This link joins the shoulder of a welding robot to its elbow. Datum: z = 0 in the middle of the shoulder seam; the elbow seam's middle is at z = 537.

- **Shoulder socket:** bore 111, floor at z = −6.5 from 104 to 111 across. Sixteen radial M5 countersunk screws at z = −0.8, first at 11.25°; clocking pin 4 mm at 0°, z = 0.
- **Elbow socket:** bore 100, floor at z = 542.5 from 93 to 100 across. Twelve radial M4 at z = 537.8, first at 15°; pin 4 mm at 0°, z = 537.
- Rubber rings, 124 and 112 across, seal on your faces at z = 7 and z = 531.
- Two cables, 4.5 and 2.6 mm, run through. Each end carries a cable mount on one M3 screw at 270°, radius 48.35 (shoulder) and 42.85 (elbow).

Bending peaks at 410 N m at the shoulder and falls toward the elbow. The shoulder lifts this part, so keep it light. Workshop with spatter; 500 a year.

Bending falls along the link and weight costs shoulder torque, so I make a round tube whose wall thins from 8.5 mm to 5 mm toward the elbow. The waist is about 91 mm across and flares to meet both housings. At the thinnest section even the full 410 N m gives 410,000 / 27,700 mm³ = 15 MPa.

A hollow, flared shape in one piece suits sand-cast A356 over a single core, and 500 a year don't need a metal mould. The core leaves through the end bores, 88 and 77 mm.

Both ends are spigots with 0.06 mm of play in their sockets. Their threads lie 0.1 mm further from the socket's floor than the countersinks, so the screw cones pull the spigot home. The inner part of each end face is set back 0.5 mm, so only the outer land bears.

A 60° seat in each mouth takes a lathe centre. Both spigots are turned on these, which keeps them in line.

CAD program (build123d, mm):

```python
"""Upper arm."""

import math
from collections import namedtuple
from types import SimpleNamespace as Sizes
from build123d import *

UPPER_ARM = 675
SEAM_PLAY = 0.06
PASTE = 0.2
SEAM_GAP = 0.5  # between a socket's end and the face over it
SEAM_DRAW = 0.1  # a spigot's threads lie so much further out than the countersinks, whose cones draw it onto the socket's floor
RING_THICK = 1.5
MOTOR_PILOT = 2
PLATE_PILOT = 2.5
BARREL_FLOOR, RUN_GAP = 3, 1  # between reducer and winding; between what turns and what stands
WINDING_GAP = 1.5  # between end turns and bearing plate
BRAKE_HUB = 0.5  # stands out of the brake, for the rotor's magnet ring to back it
SNAP_RING = 1.2
SNAP_LAND = 1.1
CARRIER = 3.5
STEADY_Z = 1.3
STEADY_W = 4
BOARD = 1.6
PITCH = {2.5: 0.45, 3: 0.5, 4: 0.7, 5: 0.8, 6: 1.0, 8: 1.25, 12: 1.0, 20: 1.5}
SUNK_HEAD, SUNK_BELOW = 2, 0.2  # DIN 7991 head over thread; its depth under a round face
CAP_PILLAR_L = 7
MOUNT_W = 6.5
XT30 = (20, 10, 5.2)
MR60 = (22, 19.3, 8.2)
XT30_PINS = ((-2.5, 17.7, 1.9), (2.5, 17.7, 1.9))
MR60_PINS = ((6, 0, 3.5), (0, 0, 3.5), (-6, 0, 3.5))
LARGE = Sizes(
    name="Large", plate_d=101, stator_d=85, stator_bore=63, end_turn=4, rotor_d=62, rotor_bore=32, rotor_holes=(6, 7, 22), collar_d=36, collar_w=1.5, pilot_d=86, boss_wall=2,
    bearing="6805", bearing_bore=25, bearing_d=37, bearing_w=7, inner_ring_d=28.8, shoulder_d=28, keeper_bore=33.5, web_bore=31, web=1.5, spring=1.3,
    seal=(25, 32, 4), nose_d=23, brake_seat_d=24, groove=0.5, shaft_bore=19.5, tube_d=18, tube_bore=14, tube_seat_d=17, v_ring=(25, 33, 6),
    plate=3.5, plate_boss_d=43, tie=4, tie_r=46.5, carrier_pillar_r=46, pillar_r=44.5, pillar_shift=10, lead_r=35.5, lead_slot=8, plug_r=39,
    brake_d=64, brake_h=14, brake_screw=3, brake_screw_r=27.5, brake_screw_l=16, brake_g=290,
    encoder_d=56, output_ring_d=34, tracks=(("iC-MU", 64), ("iC-MU150", 32)), reader_d=57, reader_hole=18, reader_screw_r=32, header_r=21,
    steady="6703", steady_bore=17, steady_d=23, carrier_flat=34,
    pillar=27, board_d=98, board_gap=3, board_flat=34, board_hole=24, bridge_r=28.5, gap_pad=(6, 36, 2.5), plug_y=13, lane=2, axis_reach=14.5,
    phase_d=5.5, amps=30, power_plug=XT30, power_pins=XT30_PINS, motor_plug=MR60, motor_pins=MR60_PINS, motor_piece="Large motor plug")


def joint_sizes(**given):
    """One size of joint. z runs from the middle of the seam at its output to its cap, and the branch points along +x."""
    j = Sizes(**given)
    k = j.kit
    j.r = j.d / 2
    j.lip_r = j.r - RING_THICK
    j.barrel_d = j.bore - PASTE
    j.face_z = j.ring / 2 + SEAM_GAP
    j.gear_z = j.face_z + j.front_wall
    j.cup_end_z = j.gear_z + j.roller_w + j.cup_l
    j.pilot_z = j.cup_end_z + RUN_GAP
    j.barrel_z = j.pilot_z + MOTOR_PILOT
    j.gear_l = j.barrel_z - j.gear_z
    j.floor_z = j.pilot_z + BARREL_FLOOR
    j.stator_z = j.floor_z + RUN_GAP
    j.rotor_z = j.stator_z + k.end_turn
    # The front bearing and its seal take no length of their own: their boss lies half in the winding, half in the hollow back of the wave generator.
    j.collar_z = j.rotor_z - k.collar_w
    j.boss_top_z = j.collar_z - RUN_GAP
    j.front_bearing_z = j.boss_top_z - k.bearing_w
    j.spring_z = j.front_bearing_z - k.spring
    j.web_z = j.spring_z - k.web
    j.seal_z = j.web_z - k.seal[2]
    j.nose_end_z = j.seal_z - RUN_GAP
    j.wave_z = j.nose_end_z - j.wave_w
    j.hub_z = j.wave_z + SNAP_LAND + SNAP_RING
    j.boss_z = j.wave_z - 1.5
    j.stack = j.stator_l - 2 * k.end_turn
    j.plate_z = j.stator_z + j.stator_l + WINDING_GAP + PLATE_PILOT
    j.brake_z = j.plate_z + k.plate
    j.rear_bearing_z = j.brake_z - k.bearing_w
    j.brake_hub_z = j.brake_z + SNAP_RING + SNAP_LAND
    j.encoder_z = j.brake_z + k.brake_h + BRAKE_HUB
    j.carrier_z = j.brake_z + k.pillar
    j.reader_z = j.carrier_z - BOARD
    j.tube_end_z = j.carrier_z + STEADY_Z + STEADY_W
    j.board_z = j.carrier_z + CARRIER + k.board_gap
    j.cap_seat_z = j.board_z + BOARD + CAP_PILLAR_L
    return j


SHOULDER = joint_sizes(
    name="Shoulder", kit=LARGE, d=124, length=164, branch_z=90, branch_x=72, ring=13, blend=3, rim_z=136.5, rim_slope=18.5, cap_edge=4,
    badge=((-34, 104), (-50, 99), (-66, 95), (-62, 66), (-60, 70), (-50, 88)),
    bore=114, branch_bore=104, socket_d=111, seam_screw=(5, 12, 16), front_wall=8, front_screw=(5, 12, 12), front_screw_r=50.5, dowel=4,
    seal=(75, 85, 7), flange_screw=(8, 25, 8), flange_screw_r=29, flange_bore=30, flange_pilot=40, flange_top=4.3, flange_alloy=False, power_d=4.5,
    gear=32, ratio=160, gear_d=112, case_wall=10, roller_w=15, race_d=92, spline_d=82, cup_l=41, wave_w=13, gear_g=(1950, 800, 450),
    stator_l=34, motor_nm=2.5, motor_g=(630, 400), tie_l=50, brake="Large", brake_nm=2.5, rated=281, peak=410, speed=120)
ELBOW = joint_sizes(
    name="Elbow", kit=LARGE, d=112, length=148, branch_z=80, branch_x=66, ring=11, blend=4, rim_z=123, rim_slope=17.5, cap_edge=4,
    badge=((-31, 94), (-45, 89), (-60, 86), (-56, 60), (-54, 63), (-45, 79)),
    bore=102, branch_bore=93, socket_d=100, seam_screw=(4, 12, 12), front_wall=7, front_screw=(4, 12, 12), front_screw_r=45, dowel=4,
    seal=(65, 75, 5), flange_screw=(6, 20, 8), flange_screw_r=25.5, flange_bore=30, flange_pilot=36, flange_top=3.5, flange_alloy=True, power_d=4,
    gear=25, ratio=100, gear_d=100, case_wall=3, roller_w=14, race_d=76, spline_d=66, cup_l=34, wave_w=11, gear_g=(1020, 500, 180),
    stator_l=28, motor_nm=1.9, motor_g=(510, 310), tie_l=45, brake="Elbow", brake_nm=1.8, rated=140, peak=200, speed=180)
UPPER_SPAN = UPPER_ARM - SHOULDER.branch_x - ELBOW.branch_x  # from seam to seam
UPPER_WAIST = ((57.5, 20), (53, 37), (49, 70), (47, 120), (46.3, 190), (46, 270), (45.8, 350), (45.5, 420), (46.3, 468), (50, 497), (54, 517))
UPPER_WALL = (9, 5)  # falls with the bending moment, from the shoulder to the elbow
CENTRE_SEAT, END_RELIEF = 2.5, 0.5  # at each end of the upper arm: the 60 degree seat for the lathe's centre, and the relief round it
Drill = namedtuple("Drill", "d depth tap tap_depth cbore cbore_depth sink reamed through", defaults=(0, 0, 0, 0, 0, False, False))


def blind_thread(size, depth):
    return Drill(round(size - PITCH[size], 2), depth + 2.5 * PITCH[size], size, depth)


def through_thread(size, depth):
    return Drill(round(size - PITCH[size], 2), depth, size, depth, through=True)


def half_section(points):
    """A face in the XZ plane through (radius, z) corners; a third number chamfers that corner."""
    return Face(Wire.make_polygon([(r, 0, z) for r, z in chamfered(points)]))


def chamfered(points):
    corners = []
    for before, (r, z, *size), after in zip([points[-1], *points], points, [*points[1:], points[0]]):
        for other in (before, after) if size else ():
            share = size[0] / math.hypot(other[0] - r, other[1] - z)
            corners.append((r + (other[0] - r) * share, z + (other[1] - z) * share))
        if not size:
            corners.append((r, z))
    return corners


class Drilled(BasePartObject):
    """A hole from z = 0 downward, with its thread, counterbore or countersink, and the drill's point."""

    def __init__(self, hole, above=0.5):
        r, end = hole.d / 2, -hole.depth - hole.through * 0.5
        if hole.cbore:
            wall = [(hole.cbore / 2, above), (hole.cbore / 2, -hole.cbore_depth), (r, -hole.cbore_depth), (r, end)]
        elif hole.sink:
            above = 1.02  # carries the cone on past the surface
            wall = [(hole.sink / 2 + above, above), (r, r - hole.sink / 2), (r, end)]
        elif hole.tap and not hole.through:
            wall = [(hole.tap / 2, above), (hole.tap / 2, -hole.tap_depth), (r, -hole.tap_depth), (r, end)]
        else:
            wall = [((hole.tap or hole.d) / 2, above), ((hole.tap or hole.d) / 2, end)]
        point = end if hole.through else end - r * math.tan(math.radians(31))
        super().__init__(Solid.revolve(half_section([(0, above), *wall, (0, point)]), 360, Axis.Z), mode=Mode.SUBTRACT)


def drill(holes):
    """Cuts each (places, hole) of a piece's hole table."""
    for places, hole in holes:
        with Locations(*places):
            Drilled(hole)


def spaced(count):
    return [(n + 0.5) * 360 / count for n in range(count)]


def on_top(r, z, angles):
    return [Rot(0, 0, a) * Pos(r, 0, z) for a in angles]


def radially(r, z, angles):
    return [place * Rot(0, 90, 0) for place in on_top(r, z, angles)]


def tan(degrees):
    return math.tan(math.radians(degrees))


def seam_sink(j):
    return SUNK_HEAD * j.seam_screw[0] + 2 * SUNK_BELOW


def seam_screw_z(j):
    """Toward the lip's root, which leaves metal between the countersinks and its end."""
    return seam_sink(j) / 2 + 0.5 - j.ring / 2


def spigot_r(j):
    return (j.socket_d - SEAM_PLAY) / 2


def dowel_l(j):
    return {3: 8, 4: 10}[j.dowel]


def seam_pin_r(j):
    """Where the pin's inner end lies."""
    return j.lip_r - 0.5 - dowel_l(j)


def spigot_holes(j, at=Location(), bore=0):
    """The screws' threads, and the pin's hole."""
    size, length, count = j.seam_screw
    reach = spigot_r(j) - (j.lip_r - SUNK_BELOW - length)
    hole = through_thread(size, spigot_r(j) - bore / 2 + 1) if bore else blind_thread(size, round(reach + 2 * PITCH[size], 1))
    return [([at * place for place in radially(spigot_r(j), seam_screw_z(j) + SEAM_DRAW, spaced(count))], hole),
            ([at * place for place in radially(spigot_r(j), 0, [0])], Drill(j.dowel, round(spigot_r(j) - seam_pin_r(j) + 0.5, 1), reamed=True))]


MOUNT_THREAD = blind_thread(3, 7)


def link_mount(j, angle, relief=0.0):
    """On the end face of a link's spigot, inside the socket's floor: z out of that face, x toward the link's axis."""
    return on_top(j.branch_bore / 2 - MOUNT_W / 2 - 0.4, relief - j.ring / 2, [angle])[0] * Rot(0, 180, 0)


UPPER_FAR_END = Pos(0, 0, UPPER_SPAN) * Rot(180, 0, 0)
UPPER_BORES = (88, 77)  # inside the two spigots
UPPER_MOUNTS = (link_mount(SHOULDER, -90, END_RELIEF), link_mount(ELBOW, 90, END_RELIEF))  # each in its seam's frame


def upper_arm_outside():
    return [(SHOULDER.r - 0.5, SHOULDER.face_z), *UPPER_WAIST, (ELBOW.r - 0.5, UPPER_SPAN - ELBOW.face_z)]


def upper_arm_inside():
    wall = lambda z: UPPER_WALL[0] + (UPPER_WALL[1] - UPPER_WALL[0]) * z / UPPER_SPAN
    return [(UPPER_BORES[0] / 2, 20), *[(r - wall(z), z) for r, z in UPPER_WAIST[2:-2]], (UPPER_BORES[1] / 2, UPPER_SPAN - 20)]


def spigot(j, bore):
    """From the bore over the spigot to the shoulder behind it."""
    return [(bore / 2, -j.ring / 2), (spigot_r(j), -j.ring / 2, 0.6), (spigot_r(j), j.face_z), (j.r - 0.5, j.face_z)]


def upper_arm_end(j, bore):
    """The spigot, with the centre's seat in its mouth. Only the land outside the relief bears on the socket's floor."""
    face, relief_r = END_RELIEF - j.ring / 2, j.branch_bore / 2
    return [(bore / 2, face + CENTRE_SEAT), (bore / 2 + CENTRE_SEAT * tan(30), face), (relief_r, face), *spigot(j, 2 * relief_r)]


def upper_arm_holes():
    return [*spigot_holes(SHOULDER, bore=UPPER_BORES[0]), *spigot_holes(ELBOW, UPPER_FAR_END, UPPER_BORES[1])]


def point(place):
    return [round(v, 3) for v in place.position]


outside, inside = upper_arm_outside(), upper_arm_inside()
far = [(r, UPPER_SPAN - z, *c) for r, z, *c in upper_arm_end(ELBOW, UPPER_BORES[1])]
with BuildPart() as arm:
    with BuildSketch(Plane.XZ):
        with BuildLine():
            Polyline(chamfered([inside[0], *upper_arm_end(SHOULDER, UPPER_BORES[0])]))
            Spline(outside)
            Polyline(chamfered([inside[-1], *far]))
            Spline(inside)
        make_face()
    revolve(axis=Axis.Z)
    drill([*upper_arm_holes(), ([UPPER_MOUNTS[0], UPPER_FAR_END * UPPER_MOUNTS[1]], MOUNT_THREAD)])

result = arm.part
```
